This is the shin half of an unpowered prosthetic knee. It grips the shin tube, houses an air damper and carries two pivots. Datum: centre of the knee's lower end, z up, x to the rear, pivots along y.

- Tube sleeve: slit, 33 mm outside, up to z = 34.5, with a 2.5 mm flange below.
- Cylinder plug: 31 mm seal land, then M30 × 1 from z = 39.
- Piston: 28 mm, working from z = 46.4 to 84.8; its 12 mm rod rises through a 15 mm bush to a swinging link.
- Front pivot: x −18, z 94, between links 44 mm apart. Rear pivot: x 22, z 136, in a 28 mm slot. Two needle cups each, 14 × 10 mm.
- Two needles (z 95) and two valves (z 104), M7 × 0.5, y ±7.5, from behind.
- A hood 38 mm wide inside swings over the top and stops there with 2.3 kN, 40 mm ahead of the rear pivot.
- 4,130 N, 72 mm ahead of the axis; up to 15.2 kN at the front pivot; 20 bar.
- Rain; 1,500 a year.

The narrow place is round the cylinder. At 33 mm outside and 28 mm inside, 297 N m gives about 175 MPa, plus 17 MPa direct. Die-cast aluminium would yield, so the part is milled from 7075-T6 and anodised.

Clamp, plug thread, cylinder and rod guide share one axis. From below, the bores step down from 33 to 31, 30, 28 and 12.3 mm, so each tool and seal passes the step before it. The bush's 15 mm seat opens upward.

The clamp is slit 1.5 mm wide, ends in an 8 mm round hole and closes with an M5 screw. The front pivot's bosses are 41 mm wide. The rear pivot sits in a 26 mm tongue, which leaves room for washers in the slot.

Air rises in a 3 mm drilling beside the bore, with 1.0 mm of wall between them. The link runs in an open well, which drains through a 20 × 8.5 mm window at the back. A lip at the top of the column takes the hood's stop.

CAD program (CadQuery, mm):

```python
"""Lower section."""

import math
import cadquery as cq

AXIS_C = cq.Vector(22, 136)  # rear pivot, hood to lower section
AXIS_D = cq.Vector(-18, 94)  # lower section to front links
CUP_D = 14
CUP_PRESS = 0.04
CUP_SEAT = CUP_D - CUP_PRESS
EDGE_BREAK = 0.3
BODY_HALF, BODY_LOW, BODY_TOP = 18.5, 4, 162
CLAMP_PLAN = (-18.5, 18, 25, 14, BODY_HALF)
BARREL_PLAN = (-18.5, 18, 18.5, 16, BODY_HALF)
WAIST_PLAN = (-16.5, 16, 16.5, 9, 16.5)
HEAD_PLAN = (-30.5, 11, 22.5, 10, BODY_HALF)
COLUMN_PLAN = (-16.5, 18, 24, 6, BODY_HALF)
CLAMP_TOP, BARREL_LOW, BARREL_TOP, WAIST_LOW, WAIST_TOP, HEAD_LOW, HEAD_TOP, COLUMN_LOW = 16, 32, 39, 50, 71.5, 91.5, 102.5, 116
PAD_HALF, PAD_R = 20.5, 8.2
TONGUE_HALF, TONGUE_R, TONGUE_BACK, TONGUE_CREST, TONGUE_HIP, VALLEY_R = 13, 9.2, 9.3, 9.5, 4, 3.2  # round the rear pivot
RELIEF_R, RELIEF_LEAN = 14, 39.5
LIP_X, LIP_R, LIP_HALF, LIP_LOW, LIP_BACK = -2.6, 17.8, 13, 157.7, -11.5  # the hood's ledge comes up under the column's lip
CUSHION_BACK = -17.2
CUSHION_R = 16
CUSHION_SEAT = 1.8
WELL_FRONT, WELL_BACK, WELL_HALF, WELL_NOSE_R, WELL_CORNER_R, WELL_FLOOR = -14.2, 12.7, 16.5, 15.5, 5.1, 111.5
DRAIN_W, DRAIN_H = 20, 8.5  # a window out through the back
CLAMP_BORE, CLAMP_DEPTH_Z = 33, 36.2
CLAMP_SCREW = 5
CLAMP_SCREW_AT = cq.Vector(20.3, 11)
CLAMP_SEAT_Y = 10
CLAMP_SEAT_D = 9.5
SLIT_W, SLIT_SAW_R, SLIT_SAW_AT = 1.5, 25, cq.Vector(38, 17)
SLIT_END_D, SLIT_END_Z = 8, 29  # the slit ends in a round hole
SLEEVE_GROOVE_Z = 6
SLEEVE_GROOVE_W = 1.5
SLEEVE_GROOVE_D = 33.6
BORE_D, BORE_LOW, BORE_TOP, SEAL_LEAD, SEAL_LEAD_ANGLE = 28, 45.7, 87, 0.5, 30  # the piston keeps 1.5 from the plug and 2.2 from the head
PLUG_THREAD = 30
PLUG_PITCH = 1
PLUG_GLAND_D = 31
PLUG_GLAND_TOP = 39
THREAD_RELIEF = 1.5
CHAMFER = 0.5
GLAND_LOW = 99
ROD_HOLE_D = 12.3
BUSH_D = 15
NEEDLE_Y, NEEDLE_Z, NEEDLE_THREAD, NEEDLE_PITCH, NEEDLE_BORE = 7.5, 95, 7, 0.5, 5.5
NEEDLE_SEAT_X = 8.5
NEEDLE_SEAT_D = 2
NEEDLE_SEAT_L = 4.5
NEEDLE_TAP_X = 17
NEEDLE_TURNS = 2.5
NEEDLE_CORE_D, NEEDLE_CORE_X = NEEDLE_THREAD - NEEDLE_PITCH, NEEDLE_TAP_X - 1.5 * NEEDLE_PITCH  # the seal passes the thread untouched
NEEDLE_WAIST = 6.5
STOP_PIN_D = 1.5
STOP_PIN_Z = NEEDLE_Z + 2.4
STOP_PIN_X = NEEDLE_SEAT_X + NEEDLE_WAIST + NEEDLE_TURNS * NEEDLE_PITCH + STOP_PIN_D / 2
RISER_AT, RISER_D, RISER_STEP_Z = cq.Vector(10.6, -12.7), 3, BORE_TOP
PORT_D, PORT_H, PORT_AT = 18, 1.5, RISER_AT.normalized() * 7.8  # a scallop under the cylinder's mouth opens the riser
PASSAGE_D = 3.4
GALLERY_X, GALLERY_D, GALLERY_ENDS = 10.5, 2, (NEEDLE_Z, BORE_TOP - 1)  # each joins a valve to the needle under it; the far one goes on into the upper chamber
EXHAUST_X, EXHAUST_D = 5.3, 1.5  # from each needle's seat to a filter in the side
FILTER_SEAT = 3.95
FILTER_T = 1.5
VALVE_X, VALVE_Z, VALVE_SPOT_D = 21, 104, 9.5
VALVE_THREAD = 7
VALVE_PITCH = 0.5
VALVE_TAP_DEPTH = 6.3
VALVE_POCKET_DEPTH = 13
VALVE_NECK_L = 1.4
VALVE_GLAND_D = 7.7
VALVE_MOUTH_D = 8.2


def towards(angle, length=1):
    """A vector in a side view, at an angle from the rear direction."""
    return cq.Vector(length * math.cos(math.radians(angle)), length * math.sin(math.radians(angle)))


def crossing(p, p_angle, q, q_angle):
    """Where two lines of a side view meet."""
    u, v = towards(p_angle), towards(q_angle)
    return p + u * ((q - p).cross(v).z / u.cross(v).z)


def round_corners(sketch, *corners):
    """Fillets the sketch at each (place, radius)."""
    for place, radius in corners:
        sketch = sketch.reset().vertices(cq.selectors.NearestToPointSelector(place.toTuple())).fillet(radius)
    return sketch.reset()


def across(place, y=0):
    """A workplane at a side-view place (x, z), facing -y."""
    return cq.Workplane("XZ", origin=(place.x, y, place.y))


def drilled(diameter, depth, point=140):
    """Half section of a drilled hole that runs from z = 0 down."""
    return [(0, 0), (diameter / 2, 0), (diameter / 2, -depth), (0, -depth - diameter / 2 / math.tan(math.radians(point / 2)))]


def turned(outline):
    """A solid of revolution about z from its half section (r, z)."""
    return cq.Workplane("XZ").polyline(outline).close().revolve(360, (0, 0), (0, 1)).val()


def cone_length(large_d, small_d, angle):
    """Of a cone that leans so much to its axis."""
    return (large_d - small_d) / 2 / math.tan(math.radians(angle))


def plan_face(z, plan):
    front, front_r, back, back_r, half = plan
    section = (
        cq.Sketch()
        .polygon([(front, -half), (back, -half), (back, half), (front, half), (front, -half)])
        .vertices("<X").fillet(front_r).reset()
        .vertices(">X").fillet(back_r).reset()
    )
    return section.faces().val().moved(cq.Location(cq.Vector(0, 0, z)))


def blend(low, low_plan, high, high_plan, flare=None):
    """A stretch that passes smoothly from one plan to the next; its front may follow a flare (share of the height, share of the change)."""
    sections = []
    for k in range(9):
        rise = flare.positionAt(k / 8).x if flare else k / 8
        smooth = rise * rise * (3 - 2 * rise)
        shares = [flare.positionAt(k / 8).y if flare else smooth] * 2 + [smooth] * 3
        sections.append(plan_face(low + (high - low) * rise, [a + (b - a) * share for a, b, share in zip(low_plan, high_plan, shares)]).outerWire())
    return cq.Solid.makeLoft(sections)


def straight(low, plan, high):
    return cq.Solid.extrudeLinear(plan_face(low, plan), cq.Vector(0, 0, high - low))


def lower_body():
    """Clamp, barrel, waist, head and column, sewn into one solid."""
    flare = cq.Edge.makeBezier([cq.Vector(0, 0), cq.Vector(0.55, 1), cq.Vector(1, 1)])
    stretches = [
        straight(BODY_LOW, CLAMP_PLAN, CLAMP_TOP), blend(CLAMP_TOP, CLAMP_PLAN, BARREL_LOW, BARREL_PLAN),
        straight(BARREL_LOW, BARREL_PLAN, BARREL_TOP), blend(BARREL_TOP, BARREL_PLAN, WAIST_LOW, WAIST_PLAN),
        straight(WAIST_LOW, WAIST_PLAN, WAIST_TOP), blend(WAIST_TOP, WAIST_PLAN, HEAD_LOW, HEAD_PLAN),
        straight(HEAD_LOW, HEAD_PLAN, HEAD_TOP), blend(HEAD_TOP, HEAD_PLAN, COLUMN_LOW, COLUMN_PLAN, flare),
        straight(COLUMN_LOW, COLUMN_PLAN, BODY_TOP)]
    walls = [face for stretch in stretches for face in sorted(stretch.Faces(), key=lambda f: f.Center().z)[1:-1]]
    return cq.Solid.makeSolid(cq.Shell.makeShell([plan_face(BODY_LOW, CLAMP_PLAN), *walls, plan_face(BODY_TOP, COLUMN_PLAN)]))


def valve_pocket():
    """For a valve cartridge, from z = 0 down: the seal's lead-in and gland, the thread and the room round its nose."""
    core_d = VALVE_THREAD - VALVE_PITCH
    return turned([
        (0, 0), (VALVE_MOUTH_D / 2, 0),
        (VALVE_GLAND_D / 2, -cone_length(VALVE_MOUTH_D, VALVE_GLAND_D, SEAL_LEAD_ANGLE)), (VALVE_GLAND_D / 2, -VALVE_NECK_L),
        (VALVE_THREAD / 2, -VALVE_NECK_L), (VALVE_THREAD / 2, -VALVE_TAP_DEPTH),
        (core_d / 2, -VALVE_TAP_DEPTH), (core_d / 2, -VALVE_POCKET_DEPTH), (0, -VALVE_POCKET_DEPTH)])


def lower_form():
    """The lower section's outside."""
    relief, relief_low = AXIS_C + towards(180 + RELIEF_LEAN, RELIEF_R), AXIS_C.y - RELIEF_R
    brow = crossing(relief, 90 + RELIEF_LEAN, cq.Vector(LIP_BACK, 0), 90)
    tongue_front = AXIS_C.x - TONGUE_R
    valley = crossing(relief, 90 + RELIEF_LEAN, cq.Vector(tongue_front, 0), 90)
    crest, heel = (cq.Vector(x, AXIS_C.y + TONGUE_CREST) for x in (tongue_front, AXIS_C.x + TONGUE_BACK))
    hip, neck = AXIS_C + cq.Vector(TONGUE_BACK, -TONGUE_HIP), cq.Vector(COLUMN_PLAN[2], relief_low + 2.5)

    pads = across(AXIS_D).circle(PAD_R).extrude(PAD_HALF, both=True)
    lip_plane = cq.Workplane(origin=(LIP_X, 0, LIP_LOW))
    lip = lip_plane.circle(LIP_R).extrude(BODY_TOP - LIP_LOW).intersect(
        cq.Workplane(origin=(LIP_X, 0, LIP_LOW)).rect(2 * LIP_R + 1, 2 * LIP_HALF).extrude(BODY_TOP - LIP_LOW))

    # the column is cut back for the hood's swing, and leaves the tongue for axis C
    outline = cq.Sketch().polygon([
        brow, (LIP_BACK, BODY_TOP + 2), (40, BODY_TOP + 2), (40, relief_low), (neck.x, relief_low),
        neck, hip, heel, crest, valley, brow])
    outline = round_corners(outline, (brow, VALLEY_R), (valley, VALLEY_R), (crest, TONGUE_R), (heel, TONGUE_R), (hip, 6), (neck, 6))
    opening = cq.Workplane("XZ").placeSketch(outline).extrude(BODY_HALF + 1, both=True)
    tongue = (
        cq.Workplane("XZ", origin=(tongue_front + 2, 0, relief_low))
        .rect(35 - (tongue_front + 2), 150 - relief_low, centered=False)
        .extrude(TONGUE_HALF, both=True)
    )
    relief_end = relief + towards(90 + RELIEF_LEAN, 12)
    cheek = (
        cq.Workplane("XZ").workplane(offset=TONGUE_HALF)
        .moveTo(AXIS_C.x, relief_low)
        .threePointArc((AXIS_C + towards(225 + RELIEF_LEAN / 2, RELIEF_R)).toTuple()[:2], relief.toTuple()[:2])
        .lineTo(relief_end.x, relief_end.y)
        .lineTo(4, 150)
        .lineTo(40, 150)
        .lineTo(40, relief_low)
        .close()
        .extrude(BODY_HALF + 1 - TONGUE_HALF)
    )
    return (
        cq.Workplane(obj=lower_body())
        .union(pads)
        .union(lip)
        .union(tongue)
        .cut(opening)
        .cut(cheek)
        .cut(cheek.mirror("XZ"))
    )


def lower_well():
    """The hollow in the column where the rod's fork and the connecting link run."""
    return straight(WELL_FLOOR, (WELL_FRONT, WELL_NOSE_R, WELL_BACK, WELL_CORNER_R, WELL_HALF), WELL_FLOOR + BODY_TOP)


def well_drain():
    return cq.Workplane("YZ", origin=(WELL_BACK - CHAMFER, 0, WELL_FLOOR + DRAIN_H / 2)).slot2D(DRAIN_W, DRAIN_H).extrude(25)


def lower_bore():
    """Each step is (diameter, top, width and length of the lead-in at its lower end)."""
    seal_lead = (SEAL_LEAD, cone_length(2 * SEAL_LEAD, 0, SEAL_LEAD_ANGLE))
    steps = [(CLAMP_BORE, CLAMP_DEPTH_Z, CHAMFER, CHAMFER), (PLUG_GLAND_D, PLUG_GLAND_TOP, *seal_lead), (PLUG_THREAD, BORE_LOW - THREAD_RELIEF, 0, 0), (PLUG_THREAD - PLUG_PITCH, BORE_LOW, 0, 0),
             (BORE_D, BORE_TOP, *seal_lead), (ROD_HOLE_D, GLAND_LOW, 0, 0), (BUSH_D, WELL_FLOOR - EDGE_BREAK, 0, 0)]
    outline, z = [(0, BODY_LOW)], BODY_LOW
    for diameter, top, lead, length in steps:
        mouth = (diameter / 2 + lead, z)
        outline, z = outline + [mouth] * (mouth != outline[-1]) + [(diameter / 2, z + length)] * bool(lead) + [(diameter / 2, top)], top
    return outline + [(BUSH_D / 2 + EDGE_BREAK, WELL_FLOOR), (0, WELL_FLOOR)]


def both_sides(place, y):
    """Two locations on an axis, at -y and +y, each with its z pointing outward."""
    return [cq.Location(cq.Vector(place.x, side * y, place.y), cq.Vector(1, 0, 0), -90 * side) for side in (-1, 1)]


lower = lower_form().cut(lower_well())
lead_in = turned([(0, 0), (CUP_SEAT / 2 + EDGE_BREAK, 0), (CUP_SEAT / 2, -EDGE_BREAK), (0, -EDGE_BREAK)])
for axis, half in ((AXIS_C, TONGUE_HALF), (AXIS_D, PAD_HALF)):
    lower = lower.cut(across(axis).circle(CUP_SEAT / 2).extrude(PAD_HALF + 1, both=True))
    for mouth in both_sides(axis, half):
        lower = lower.cut(lead_in.moved(mouth))
lower = (
    lower
    .cut(cq.Workplane(origin=(CUSHION_BACK - CUSHION_R, 0, LIP_LOW)).circle(CUSHION_R).extrude(CUSHION_SEAT))
    .cut(well_drain())
    # tube clamp, plug thread, cylinder and rod guide share one axis
    .cut(turned(lower_bore()))
    .cut(cq.Workplane(origin=(0, 0, SLEEVE_GROOVE_Z)).circle(SLEEVE_GROOVE_D / 2).extrude(SLEEVE_GROOVE_W))
)
slit = (
    cq.Workplane("XZ")
    .center(SLIT_SAW_AT.x, (SLIT_SAW_AT.y - 20) / 2)
    .slot2D(SLIT_SAW_AT.y + 20 + 2 * SLIT_SAW_R, 2 * SLIT_SAW_R, 90)
    .extrude(SLIT_W / 2, both=True)
)
lower = (
    lower
    .cut(slit)
    .cut(cq.Workplane("YZ", origin=(0, 0, SLIT_END_Z)).circle(SLIT_END_D / 2).extrude(CLAMP_PLAN[2]))
    .cut(across(CLAMP_SCREW_AT).circle(CLAMP_SCREW / 2).extrude(BODY_HALF + 1, both=True))
    .cut(across(CLAMP_SCREW_AT).circle(CLAMP_SCREW / 2 + 0.25).extrude(BODY_HALF))
    .cut(across(CLAMP_SCREW_AT, -CLAMP_SEAT_Y).circle(CLAMP_SEAT_D / 2).extrude(BODY_HALF))
)

# air passages
face = HEAD_PLAN[2] + 1
for side, gallery_low in zip((-1, 1), GALLERY_ENDS):
    y = side * NEEDLE_Y
    needle = cq.Location(cq.Vector(face, y, NEEDLE_Z), cq.Vector(0, 1, 0), 90)
    valve = cq.Location(cq.Vector(VALVE_X, y, VALVE_Z), cq.Vector(0, 1, 0), 90)
    lower = (
        lower
        .cut(cq.Workplane("YZ", origin=(face, y, NEEDLE_Z)).circle(NEEDLE_THREAD / 2).extrude(NEEDLE_TAP_X - face))
        .cut(turned(drilled(NEEDLE_CORE_D, face - NEEDLE_CORE_X, 118)).moved(needle))
        .cut(cq.Workplane("YZ", origin=(face, y, NEEDLE_Z)).circle(NEEDLE_BORE / 2).extrude(NEEDLE_SEAT_X - face))
        .cut(turned(drilled(NEEDLE_SEAT_D, face - NEEDLE_SEAT_X + NEEDLE_SEAT_L, 118)).moved(needle))
        .cut(valve_pocket().moved(valve))
        .cut(cq.Workplane("YZ", origin=(VALVE_X, y, VALVE_Z)).circle(VALVE_SPOT_D / 2).extrude(5))
        .cut(cq.Workplane(origin=(GALLERY_X, y, WELL_FLOOR)).circle(PASSAGE_D / 2).extrude(VALVE_Z - WELL_FLOOR))
        .cut(cq.Workplane(origin=(GALLERY_X, y, WELL_FLOOR)).circle(GALLERY_D / 2).extrude(gallery_low - WELL_FLOOR))
    )
for exhaust in both_sides(cq.Vector(EXHAUST_X, NEEDLE_Z), BODY_HALF):
    lower = (
        lower
        .cut(cq.Workplane().circle(FILTER_SEAT / 2).extrude(-FILTER_T).val().moved(exhaust))
        .cut(turned(drilled(EXHAUST_D, BODY_HALF - NEEDLE_Y, 118)).moved(exhaust))
    )
riser = cq.Location(cq.Vector(RISER_AT.x, RISER_AT.y, WELL_FLOOR))
lower = (
    lower
    .cut(cq.Workplane(origin=(PORT_AT.x, PORT_AT.y, BORE_LOW)).circle(PORT_D / 2).extrude(-PORT_H))
    .cut(turned(drilled(PASSAGE_D, WELL_FLOOR - RISER_STEP_Z, 118)).moved(riser))
    .cut(turned(drilled(RISER_D, WELL_FLOOR - BORE_LOW + 0.5, 118)).moved(riser))
    .cut(across(cq.Vector(GALLERY_X, VALVE_Z), -NEEDLE_Y).circle(PASSAGE_D / 2).extrude(BODY_HALF))
    .cut(across(cq.Vector(STOP_PIN_X, STOP_PIN_Z)).circle(STOP_PIN_D / 2).extrude(BODY_HALF + 1, both=True))
)

result = lower
```
